This carriage moves and seats the gate of a valve between a plasma source and a vacuum chamber. It runs dry, at up to 150 °C, 200,000 cycles a year.

With the gate shut, x runs from the bore's axis toward the cylinder, y across, z up from the slot's mid-height. The slot is 113 mm wide, 26.2 high, from x = -46 to 132. After 80 mm of travel the carriage must clear the 66 mm bore.

- Gate: aluminium, 81 wide, rear edge at x = 40.5. Four of its six steel rollers, 16 diameter by 5, sit at x = ±12, z = -1, y = ±41 to 46. The other two, at x = -38, z = -1, y = ±33.5 to 38.5, meet the slot's end and roll down it. Two springs push from the gate against x = 42, y = ±30.
- Stem: on the axis, M6 from x = 42 to 60, 5.2 mm lock nut, 620 N.
- Wheels: four ball bearings, 26 by 5, on pins with 8 mm shanks.

Once the gate meets the slot's end, press it down with about 1,250 N. On opening, lift it 1.5 mm within 4 mm of stroke. We need 20 a year.

A level push of 620 N has to become twice that downward, with nothing sliding. So the carriage is a fork: two cheeks beside the gate, joined by a 9 mm bridge for the stem. Each cheek has two slots at 25 degrees for the gate's rollers. They give 620 / tan 25° = 1,330 N before friction, and lift the gate 1.7 mm in 3.6 mm of stroke.

Each roller in these slots presses with 620 / (4 × sin 25°) = 367 N. On a 5 mm line that is 0.418 × √(367 × 200,000 / (5 × 8)) = 570 MPa, which would dent 316L. I mill the fork from 17-4PH bar bought age-hardened, so no later heat treatment can warp it. It is electropolished.

The wheels' seats are 62 mm apart, outside the cheeks' slots, so the seating force can't tip the carriage. The fork opens 81.3 mm, because the hot aluminium gate grows about 0.13 mm more than the steel. The bridge ends at x = 51, and so stops 1 mm inside the slot's mouth when open.

The model, in build123d:

```python
"""Gate carriage."""

import math
from build123d import *

RIGHT = (1, 0, 0)
BACK = (0, 1, 0)
FRONT = (0, -1, 0)
ORIGIN, CUT = (0, 0, 0), Mode.SUBTRACT
ON_BASE = (Align.CENTER, Align.CENTER, Align.MIN)


def facing(point, way, across=None):
    """A place whose z axis points along way."""
    across = across or (BACK if abs(Vector(way).normalized().X) > 0.99 else RIGHT)
    return Plane(point, x_dir=across, z_dir=way).location


def polar(radius, angle, z=0):
    return radius * math.cos(math.radians(angle)), radius * math.sin(math.radians(angle)), z


def pair(half, middle=0):
    return middle - half, middle + half


AXIS_X = 485
AXIS_Y = 372
GATE_Z = 1316
GATE_TURN = 162
GATE_W = 81
GATE_RAMP = 25
GATE_RELEASE = 4
GATE_ROLLER_D = 16
RAMP_X = pair(12)
RAMP_Z = -1
WHEEL_X = (-32, 30)
AXLE_D = 8
CARRIAGE_FRONT, CARRIAGE_BACK, CARRIAGE_W, CARRIAGE_H, GATE_PLAY = -40, (42, 51), 93, 25, 0.3  # the play lets the hot gate grow in its fork
STEM_THREAD = 6
AT_GATE = Pos(AXIS_X, AXIS_Y, GATE_Z) * Rot(0, 0, GATE_TURN)
AT_GATE_AXLES = [AT_GATE * facing((x, way[1] * CARRIAGE_W / 2, 0), way) for way in (BACK, FRONT) for x in WHEEL_X]


def block(xs, ys, zs, mode=Mode.ADD):
    with Locations((sum(xs) / 2, sum(ys) / 2, sum(zs) / 2)):
        Box(abs(xs[1] - xs[0]), abs(ys[1] - ys[0]), abs(zs[1] - zs[0]), mode=mode)


def boss(d, zs, *places, mode=Mode.ADD):
    """A cylinder between two heights, on the z axis of each place."""
    with Locations(*[(place if isinstance(place, Location) else Pos(*place)) * Pos(0, 0, min(zs)) for place in places or [ORIGIN]]):
        Cylinder(d / 2, abs(zs[1] - zs[0]), align=ON_BASE, mode=mode)


def bore(d, zs, *places):
    boss(d, zs, *places, mode=CUT)


def seen_from(piece, *places):
    """Places of the product, in the coordinates of the piece that stands at piece."""
    return [piece.inverse() * place for place in places]


def outline(points, plane=Plane.XY):
    """A polygon; a third number rounds that corner."""
    with BuildSketch(plane) as sketch:
        corners = [point[:2] for point in points]
        area = sum(a[0] * b[1] - a[1] * b[0] for a, b in zip(corners, corners[1:] + corners[:1]))
        Polygon(*(corners if area > 0 else corners[::-1]), align=None)
        for u, v, radius in (point for point in points if len(point) > 2):
            fillet(sketch.vertices().sort_by_distance((u, v, 0))[0], radius)
    return sketch.sketch


def prism(points, span, plane=Plane.XY, mode=Mode.ADD):
    extrude(outline(points, plane.offset(span[0])), span[1] - span[0], dir=plane.z_dir, mode=mode)


def rectangle(us, vs, radius=None):
    return [(u, v, radius) if radius else (u, v) for u, v in ((us[0], vs[0]), (us[1], vs[0]), (us[1], vs[1]), (us[0], vs[1]))]


with BuildPart() as carriage:
    block((CARRIAGE_FRONT, CARRIAGE_BACK[1]), pair(CARRIAGE_W / 2), pair(CARRIAGE_H / 2))
    prism(rectangle((-GATE_W, CARRIAGE_BACK[0]), pair((GATE_W + GATE_PLAY) / 2), 5.5), pair(CARRIAGE_H / 2), mode=CUT)
    x, z, _ = polar(GATE_RELEASE / 2 - 0.25, 180 - GATE_RAMP)
    with BuildSketch(Plane.XZ):
        with Locations(*[(roller + x, RAMP_Z + z) for roller in RAMP_X]):
            SlotCenterToCenter(GATE_RELEASE + 0.5, GATE_ROLLER_D + 0.1, rotation=-GATE_RAMP)
    extrude(amount=CARRIAGE_W, both=True, mode=CUT)
    bore(AXLE_D, (-CARRIAGE_W / 2, 0), *seen_from(AT_GATE, *AT_GATE_AXLES))
    bore(STEM_THREAD, CARRIAGE_BACK, facing(ORIGIN, RIGHT))

result = carriage.part
```
